Two magnetic encoders watch a robot joint, one on its motor and one on its output. This part carries both readers and steadies the output's cable tube. Datum: the plate below is z 0, mm.

- Plate below: rim bore 88, 3 high; three M3 at radius 39.5, from 30°.
- Underneath: brake, 70 across and 16.5 high.
- Magnetic tracks at z 21 and z 34. Readers are 3.5 thick and need 0.5 of air. M2.5 screws at radius 26: lower reader 214° and 250°, upper 289° and 325°.
- Tube bearing 20 × 27 × 4 from z 25.
- Circuit board posts: M3 at radius 27, −15°, 60° and 195°. A heat-conducting block: M3 at radius 27, 232°.
- Leads run out at 15° (brake), 170° (motor) and 232° (lower reader); the first two are in place before this part.
- 1,500 a year.

The tracks and readers fix the two faces: 21 + 0.5 + 3.5 = 25 and 34 − 0.5 − 3.5 = 30. A 5 mm plate thus lies between the encoders, and a skirt holds it at that height over the brake.

I turn both as one cup from 6061-T6 bar. Skirt, bearing seat and the lower reader's face are cut in one chucking, so the readers need no shims. The skirt is 87.97 mm outside and centres itself in the rim below; its 1.5 mm wall leaves room for three long screws inside.

Their heads sink 2 mm into the plate. The bearing's 27.02 mm seat ends at a 25 mm shoulder. Three slots, 8 mm wide and open at the bottom, let the leads out, so the cup can go down over the two that are already in place. The aluminium also spreads the board's heat.

CAD program (OpenSCAD, mm):

```openscad
// Large encoder plate. z runs from the joint's mouth, so the plate below, the brief's z 0, lies at z 98 here.

$fn = 192;

eps = 0.5;

SLIP = 0.03;
RING_PLAY = 0.02;
CLEAR = 3.4;  // M3
COUNTERBORE = 6.5;  // M3, DIN 974-1
ENCODER_PLATE = 5;
TUBE_BEARING_WIDE = 4;
READER_SCREW_R = 26;
READER_SCREWS = [-18, 18];
READER_ANGLES = [232, 307];
ENCODER_SCREWS = [30, 150, 270];
POSTS = [-15, 195, 60];
POST_R = 27;
HEAT_BLOCK_R = 27;
HEAT_BLOCK_ANGLE = 232;
MOTOR_LEAD = 170;
BRAKE_LEAD = 15;
LEAD_SLOTS = [BRAKE_LEAD, MOTOR_LEAD, READER_ANGLES[0]];
LEAD_SLOT = 8;

tube_bearing = 27;
stator = 85;
post = 25;
encoder_plate_d = 88;

brake_z = 98;
encoder_z = brake_z + post;
top = encoder_z + ENCODER_PLATE;
post_r = stator / 2 - 3;

// Its skirt is a spigot in the bearing plate's rim. Skirt, bearing seat and the lower reader's face are turned in one chucking, so the air gaps need no shims.
module encoder_plate_profile() {
    outside = (encoder_plate_d - SLIP) / 2;
    skirt = stator / 2;
    seat = (tube_bearing + RING_PLAY) / 2;
    bore = (tube_bearing - 2) / 2;
    seat_end = encoder_z + TUBE_BEARING_WIDE;
    lead = 0.3;
    bore_lead = 0.2;

    polygon([
        [outside - lead, brake_z],
        [outside, brake_z + lead],
        [outside, top - lead],
        [outside - lead, top],
        [bore + bore_lead, top],
        [bore, top - bore_lead],
        [bore, seat_end + bore_lead],
        [bore + bore_lead, seat_end],
        [seat, seat_end],
        [seat, encoder_z + bore_lead],
        [seat + bore_lead, encoder_z],
        [skirt, encoder_z],
        [skirt, brake_z + bore_lead],
        [skirt + bore_lead, brake_z]
    ]);
}

// Places on a bolt circle
module on_face(r, angles, z) {
    for (a = angles)
        rotate([0, 0, a])
            translate([r, 0, z])
                children();
}

module through_hole(d) {
    translate([0, 0, -ENCODER_PLATE - eps])
        cylinder(d = d, h = ENCODER_PLATE + 2 * eps);
}

module encoder_plate_holes() {
    on_face(post_r, ENCODER_SCREWS, top) {
        through_hole(CLEAR);
        translate([0, 0, -2])
            cylinder(d = COUNTERBORE, h = 2 + eps);
    }
    on_face(POST_R, POSTS, top)
        through_hole(3);
    on_face(HEAT_BLOCK_R, [HEAT_BLOCK_ANGLE], top)
        through_hole(3);
    on_face(READER_SCREW_R, [for (a = READER_ANGLES, b = READER_SCREWS) a + b], top)
        through_hole(2.5);
}

difference() {
    rotate_extrude()
        encoder_plate_profile();
    encoder_plate_holes();
    // open slots, which go down over the leads
    on_face(stator / 2, LEAD_SLOTS, brake_z - eps)
        translate([-3, -LEAD_SLOT / 2, 0])
            cube([6, LEAD_SLOT, post + eps]);
}
```
